Bevel pinion for a robot's wrist: it turns the drive through 90°, one to one, onto a wheel of module 3 with 27 straight teeth. The apex, where the two axes cross, is the datum; lengths run back along the pinion's axis.

Outside it runs in two bearings of 40 × 62 × 12 mm, at 50 to 62 and 108 to 120 mm, and a seal on 40 mm near 130 mm. Inside it carries a second, 25 mm shaft: two bearings of 25 × 37 × 7 mm side by side from 31 to 45 mm, a needle bearing of 25 × 32 × 20 mm from 80 mm, and a 25 × 32 × 4 mm seal ending at 106 mm.

It is driven by a sliding shaft with an involute spline, module 1, 27 teeth, 20° pressure angle, 29 mm over the tips, whose end lies at 112 mm. Peak torque 59 N m, both ways, 1,260 rpm. Mesh play must be adjustable. 800 a year.

The pinion is a gear, a hollow shaft and a bearing housing at once. Making it in one piece keeps the inner and outer bearings on one axis, and there is no room for a joint between them anyway.

Peak torque puts about 1.7 kN on the teeth at a mean radius of 35 mm, or roughly 130 MPa at the root. I choose 16MnCr5: turned, splined by broach, teeth milled, carburised, then ground at the seats.

The outside is a plain 40 mm from the shoulder to the end, so both bearings, a light press fit at 40.01 mm, and the seal go on from the rear. A circlip groove behind the second bearing holds the set. The shoulder stands 0.5 mm short of the first bearing to take a shim, which sets the mesh. A second shim under the circlip makes up the difference.

Inside, the bore steps down from 37 to 32 mm and then to the 26 mm spline. The thinnest tube, 3 mm of wall, sees only 10 MPa in torsion. The spline runs from 110 to 142 mm, the last 2.5 mm of it a lead-in, so the drive shaft engages it over 27.5 mm and can still slide forward.

CAD program (build123d, mm):

```python
"""Bevel pinion."""

from math import acos, asin, atan, atan2, cos, pi, radians, sin, sqrt, tan
from types import SimpleNamespace as Sizes
from build123d import *

PX = (1, 0, 0)
NX = (-1, 0, 0)
PY = (0, 1, 0)
PZ = (0, 0, 1)
ORIGIN = (0, 0, 0)


def on(at, way=PZ, spin=0):
    """The plane at a point, facing one way, and turned by spin about it."""
    normal = Vector(way).normalized()
    across = Vector(PY if abs(normal.X) > 0.99 else PX)
    across = (across - normal * across.dot(normal)).rotate(Axis(ORIGIN, normal), spin)
    return Plane(at, x_dir=across, z_dir=normal)


def evenly(count, first=0):
    return [first + 360 / count * k for k in range(count)]


PRESS = 0.02
K5 = 0.01
N6 = 0.01
SHIM = 0.5
BEARINGS = {"6004": (20, 42, 12), "6805": (25, 37, 7), "6808": (40, 52, 7), "6908": (40, 62, 12), "6812": (60, 78, 10), "6816": (80, 100, 10)}
CIRCLIPS = {20: Sizes(groove=19, t=1.2, width=1.3, band=2.6, lug=4, wide=4, hole=2, gap=3.6),
            40: Sizes(groove=37.5, t=1.75, width=1.85, band=4.4, lug=6, wide=5, hole=2.5, gap=5.6)}  # DIN 471
SHAFTS = {"J4": Sizes(d=46, wall=5, end=45, seat=32, rear=94, front=317, spline=(1, 44, 28), play=0.1),
          "J5": Sizes(d=29, wall=5, end=28, seat=26, rear=66, front=112, spline=(1, 27, 32), play=0.1),
          "J6": Sizes(d=16, wall=0, end=15, seat=26, rear=38, front=86, spline=(0.8, 18, 24), play=0.08)}
HUB_TOOTH = Sizes(addendum=0.5, dedendum=1.2, overrun=0.04)  # in modules; its tip stays clear of the hob's root fillet, and the broach's flank overruns it
MITRE = Sizes(module=3, addendum=0.8, dedendum=1.15, backlash=0.08, root=1)  # straight stub teeth; each hardened pair is shimmed to 0.06 at its tightest spot
SMALL_MITRE = Sizes(teeth=17, front=17.5, back=29, shoulder=31, hub=45)
MITRE_SHAFT = Sizes(needle=(25, 32, 20), needle_from=80, seal_to=106, spline_from=82, end=108, bore=18, cap=(5, 1))  # on two ball bearings and a needle bearing
LARGE_MITRE = Sizes(teeth=27, front=30, back=46, shoulder=50, hub=58, spline_from=110, shank=142, bore=20)
CARTRIDGE = Sizes(from_=50, rear_bearing=108, seal=128, flange=110, thick=8, pilot=4, pcd=98)


def arcs(corners):
    """A polygon's corners (u, v, radius), anticlockwise, as the circles (u, v, signed radius) that round them."""
    points, circles = [Vector(c[0], c[1]) for c in corners], []
    for k, corner in enumerate(corners):
        r = corner[2] if len(corner) > 2 else 0
        back, on_ = (points[k - 1] - points[k]).normalized(), (points[(k + 1) % len(points)] - points[k]).normalized()
        centre = points[k] + (back + on_).normalized() * (r / sin(acos(back.dot(on_)) / 2)) if r else points[k]
        circles.append((centre.X, centre.Y, r if on_.cross(back).Z > 0 else -r))
    return circles


def outline(circles, inset=0):
    """The face inside a taut line laid anticlockwise round circles (u, v, radius); a negative radius is a hollow."""
    circles = [(Vector(u, v), r - inset if r else 0) for u, v, r in circles]
    if len(circles) == 1:
        return Face(Wire.make_circle(circles[0][1], Plane(circles[0][0])))
    normals = []
    for (a, ra), (b, rb) in zip(circles, circles[1:] + circles[:1]):
        normals.append(atan2((b - a).Y, (b - a).X) - acos((ra - rb) / (b - a).length))
    point = lambda k, angle: circles[k % len(circles)][0] + Vector(cos(angle), sin(angle)) * circles[k % len(circles)][1]
    edges = []
    for k, (_, r) in enumerate(circles):
        start, end = normals[k - 1], normals[k]
        turn = (end - start) % (2 * pi) if r > 0 else -((start - end) % (2 * pi))
        if r:
            edges.append(Edge.make_three_point_arc(point(k, start), point(k, start + turn / 2), point(k, end)))
        edges.append(Edge.make_line(point(k, end), point(k + 1, end)))
    return Face(Wire(edges))


def section(axis, at):
    """The plane across an axis, with (y, z), (x, z) or (x, y) as its coordinates."""
    return {"X": Plane.YZ.offset(at), "Y": Plane.XZ.offset(-at), "Z": Plane.XY.offset(at)}[axis]


def turned(profile, at=ORIGIN, way=PZ, mode=Mode.ADD):
    """Revolves a profile of (radius, height, corner radius) about an axis."""
    circles = arcs(profile)
    return revolve(on(at, way) * (Plane.XZ * outline(circles)), Axis(at, way), mode=mode)


def stepped(*steps, bore=0):
    """The profile of a shaft or ring from its steps (diameter, from, to), with a plain or stepped bore."""
    inner = bore if isinstance(bore, list) else [(bore, steps[0][1], steps[-1][2])]
    return [(d / 2, z) for d, *ends in steps for z in ends] + [(d / 2, z) for d, *ends in inner for z in ends][::-1]


def groove(d, root, low, high):
    turned(stepped((d + 1, low, high), bore=root), mode=Mode.SUBTRACT)


def gap_flank(module, teeth, backlash, radii):
    """Points on one involute flank, 20 degrees, of a gap that lies on +x."""
    pitch = module * teeth / 2
    base = pitch * cos(radians(20))
    involute = lambda r: tan(acos(min(base / r, 1))) - acos(min(base / r, 1))
    half_gaps = [pi / 2 / teeth + backlash / 2 / pitch + involute(r) - involute(pitch) for r in radii]
    return [(r * cos(a), r * sin(a)) for r, a in zip(radii, half_gaps)]


def spline_bore(axis):
    module, teeth, _ = SHAFTS[axis].spline
    return module * (teeth - 2 * HUB_TOOTH.addendum)


def spline_flanks(axis, points=3):
    """The involute flanks of a drive shaft's hub, anticlockwise, each as a row of points; tooth and space are equally wide at the pitch circle."""
    (module, teeth, _), h = SHAFTS[axis].spline, HUB_TOOTH
    root, depth = teeth / 2 + h.dedendum, h.dedendum + h.addendum + h.overrun
    flank = gap_flank(module, teeth, 0, [module * (root - depth * sin(pi / 2 * k / (points - 1))) for k in range(points)])
    tooth = [[(x, -y) for x, y in flank], flank[::-1]]
    return [[Vector(p).rotate(Axis.Z, a) for p in side] for a in evenly(teeth, 180 / teeth) for side in tooth]


def inner_spline(axis, low, high):
    flanks = spline_flanks(axis)
    edges = [edge for flank, after in zip(flanks, flanks[1:] + flanks[:1]) for edge in (Edge.make_three_point_arc(*flank), Edge.make_line(flank[-1], after[0]))]
    extrude(section("Z", low) * Face(Wire(edges)), high - low, dir=PZ, mode=Mode.SUBTRACT)


def mitre_cone(gear, modules):
    """Half angle of the cone that lies so many modules above the pitch cone."""
    return pi / 4 + atan(modules * sqrt(2) / gear.teeth)


def mitre_blank(gear):
    """Face cone and back cone of a mitre gear whose apex is the origin."""
    face, distance = mitre_cone(gear, MITRE.addendum), MITRE.module * gear.teeth
    crown = distance / (1 + tan(face))
    return [(gear.front * tan(face), gear.front), (distance - crown, crown), (distance - gear.back, gear.back)]


def mitre_flank(gear, z):
    """One side of the gap on +x, at height z: the root's end, and three points of the spherical involute."""
    base = asin(sin(pi / 4) * cos(radians(20)))
    roll = lambda cone: acos(min(cos(cone) / cos(base), 1)) / sin(base) - acos(min(tan(base) / tan(cone), 1))
    half_gap = lambda cone: pi / 2 / gear.teeth + MITRE.backlash / MITRE.module / gear.teeth + roll(cone) - roll(pi / 4)
    point = lambda cone: Vector(z * tan(cone) * cos(half_gap(cone)), z * tan(cone) * sin(half_gap(cone)), z)
    root = z * tan(mitre_cone(gear, -MITRE.dedendum))
    half = max(point(atan((root + MITRE.root) / z)).Y, MITRE.root + 0.05)
    return [Vector(root, half - MITRE.root, z), Vector(root + MITRE.root, half, z), point(pi / 4), point(mitre_cone(gear, MITRE.addendum + 0.15))]


def mitre_teeth(gear):
    """Cuts the gaps of a straight mitre gear; a gap lies on +x."""
    sections = []
    for z in (gear.front - 0.5, gear.back + 0.5):
        left = mitre_flank(gear, z)
        right = [Vector(p.X, -p.Y, z) for p in left]
        sections.append(Wire([Edge.make_line(right[0], left[0]), Edge.make_tangent_arc(left[0], PY, left[1]), Edge.make_three_point_arc(*left[1:]),
                              Edge.make_line(left[3], right[3]), Edge.make_three_point_arc(*right[:0:-1]), Edge.make_tangent_arc(right[1], NX, right[0])]))
    gap = Solid.make_loft(sections, ruled=True)
    add([gap.rotate(Axis.Z, a) for a in evenly(gear.teeth)], mode=Mode.SUBTRACT)


CROSS_SEAT, MITRE_SEAT, PINION_SEAT = (BEARINGS[name][0] + K5 for name in ("6004", "6805", "6908"))
PINION_CLIP = CARTRIDGE.rear_bearing + 12 + SHIM
NEEDLE_SEAT = MITRE_SHAFT.needle[1] - PRESS
BEVEL_SEAT = BEARINGS["6805"][1] - N6
BEVEL_PINION_BORE = [(BEVEL_SEAT, LARGE_MITRE.front + 0.5, SMALL_MITRE.hub), (34, SMALL_MITRE.hub, MITRE_SHAFT.needle_from - 2), (NEEDLE_SEAT, MITRE_SHAFT.needle_from, MITRE_SHAFT.seal_to),
                     (30, MITRE_SHAFT.seal_to, LARGE_MITRE.spline_from), (spline_bore("J5"), LARGE_MITRE.spline_from, LARGE_MITRE.shank - 2.5)]
BEVEL_PINION_PROFILE = [*mitre_blank(LARGE_MITRE), (23, LARGE_MITRE.back), (23, LARGE_MITRE.shoulder - SHIM), (PINION_SEAT / 2, LARGE_MITRE.shoulder - SHIM),
                        (PINION_SEAT / 2, LARGE_MITRE.shank - 2), (19, LARGE_MITRE.shank), (spline_bore("J5") / 2 + 2.5, LARGE_MITRE.shank),
                        *[(d / 2, z) for d, *ends in BEVEL_PINION_BORE for z in ends][::-1], (19, LARGE_MITRE.front)]


def circlip_groove(d, low):
    groove(d, CIRCLIPS[d].groove, low, low + CIRCLIPS[d].width)


with BuildPart() as gear:
    turned(BEVEL_PINION_PROFILE)
    circlip_groove(40, PINION_CLIP)
    mitre_teeth(LARGE_MITRE)
    inner_spline("J5", LARGE_MITRE.spline_from, LARGE_MITRE.shank)

result = gear.part
```
